Design the pinion that drives a servo's output gear. It carries 0.67 N·m at stall, the highest of any pinion in the train, and turns at up to 364 rpm in grease.

With its lower end as z = 0:

- It runs on a fixed, hardened 2 mm pin.
- The output gear has 40 teeth, module 0.4, shift -0.4, on a centre distance of 10.2 mm, with teeth from z = -0.1 to 3.9.
- Its own driving wheel, 2.4 mm thick, is a separate steel part that must sit with its underside at z = 4.45 and never slip. The wheel's hole can have any shape.
- Thrust faces are a 3 mm collar at z = -0.05 and a brass flange, 4.8 mm across, at z = 7.2. Leave 0.15 to 0.25 of end float, and keep the wheel off the flange. We need 10,000 a year.

The centre distance gives 11 teeth: (11 + 40) × 0.4 / 2 = 10.2. So few teeth would be undercut, so they are shifted by +0.4, which also thickens their roots. The tooth force is about 0.67 / 0.0022 = 300 N with friction, hence 16MnCr5, hobbed and case-hardened.

Teeth are cut along the whole bar. Over the top 2.6 mm they are turned down from 5.52 to 4.6 diameter and become the spigot for the wheel. Eleven short teeth in a matching hole carry the torque by shape; a 0.02 press only keeps the wheel in place. The full teeth below end in a shoulder at z = 4.45, which sets its height.

The spigot is 0.2 longer than the wheel is thick, so the pinion's end rubs on the brass flange and the wheel doesn't. Overall length is 7.05, leaving 0.2 of float. The bore is 2.02 for the pin, with 0.85 of steel under the tooth roots.

The model, in build123d:

```python
"""Third pinion."""

import math
from collections import namedtuple
from build123d import *

SLIP, FLOAT = 0.05, 0.25  # play at pilots and thrust faces; end float of each shaft, which the mouldings vary by 0.2 at most
CEILING = 12.4
PRESSURE_ANGLE, BACKLASH = 20, 0.015
Gear = namedtuple("Gear", "module teeth shift backlash", defaults=[BACKLASH])
PINION_3 = Gear(0.4, 11, 0.4)
FACE_1 = 1
FACE_2 = 1.4
FACE_3 = 2.4
GEAR_GAP = 0.5  # between teeth that pass over each other: twice the end float
COLLAR_D, THRUST_HUB = 3, 0.2  # the first pinion ends in a plain collar; the third stands proud of its wheel
Spigot = namedtuple("Spigot", "d length pilot")
SPIGOT_3 = Spigot(4.6, FACE_3 + THRUST_HUB, 3.9)
SPIGOT_LEAD_IN = 0.15
PIN_BORE = 2.02
BUSH_FLANGE_T = 0.25
DECK_T = 1.2
GEAR_1_Z = DECK_T + BUSH_FLANGE_T + SLIP
PINION_1_L = FACE_1 + FACE_2 + 2 * GEAR_GAP
GEAR_3_Z = GEAR_1_Z + PINION_1_L + SLIP
TRAIN_TOP = CEILING - BUSH_FLANGE_T - FLOAT  # of gears 2 and 3 when they lie on their lower thrust faces
PINION_3_L = TRAIN_TOP + 2 * SLIP - GEAR_3_Z
BASE = (Align.CENTER, Align.CENTER, Align.MIN)


def polar(r, angle, x=0, y=0):
    return (x + r * math.cos(math.radians(angle)), y + r * math.sin(math.radians(angle)))


def tip_d(gear):
    return gear.module * (gear.teeth + 2 + 2 * gear.shift)


def gear_outline(gear, root_r=0):
    """Involute teeth, the first one on +x."""
    alpha = math.radians(PRESSURE_ANGLE)
    pitch = gear.module * gear.teeth / 2
    base, root, tip = pitch * math.cos(alpha), pitch + gear.module * (gear.shift - 1.25), tip_d(gear) / 2
    thickness = gear.module * (math.pi / 2 + 2 * gear.shift * math.tan(alpha)) - gear.backlash

    def flank(r, side):
        roll = math.acos(min(base / r, 1))
        half = thickness / (2 * pitch) + math.tan(alpha) - alpha - math.tan(roll) + roll
        return polar(r, side * math.degrees(half))

    foot = max(base, root)
    with BuildSketch() as tooth:
        with BuildLine():
            for side in (-1, 1):
                Line(flank(root - 0.1, side), flank(foot, side))
                ThreePointArc(flank(foot, side), flank(0.6 * foot + 0.4 * tip, side), flank(tip, side))
            ThreePointArc(flank(tip, -1), (tip, 0), flank(tip, 1))
            Line(flank(root - 0.1, -1), flank(root - 0.1, 1))
        make_face()
    with BuildSketch() as outline:
        Circle(root)
        with PolarLocations(0, gear.teeth):
            add(tooth.sketch)
        if root_r:
            fillet([v for v in outline.vertices() if math.hypot(v.X, v.Y) < root + root_r / 2], root_r)
    return outline.sketch


gear = PINION_3
length = PINION_3_L
spigot = SPIGOT_3
spigot_up = True
collar = 0

r, outside = spigot.d / 2, tip_d(gear)
cuts = [[(r - SPIGOT_LEAD_IN, 0), (outside, 0), (outside, spigot.length), (r, spigot.length), (r, SPIGOT_LEAD_IN)]]
if collar:
    cuts.append([(COLLAR_D / 2, length - collar), (outside, length - collar), (outside, length), (COLLAR_D / 2, length)])
with BuildPart() as part:
    extrude(gear_outline(gear), length)
    for cut in cuts:
        with BuildSketch(Plane.XZ):
            Polygon(*[(x, length - z if spigot_up else z) for x, z in cut], align=None)
        revolve(axis=Axis.Z, mode=Mode.SUBTRACT)
    Cylinder(PIN_BORE / 2, length, align=BASE, mode=Mode.SUBTRACT)

result = part.part
```
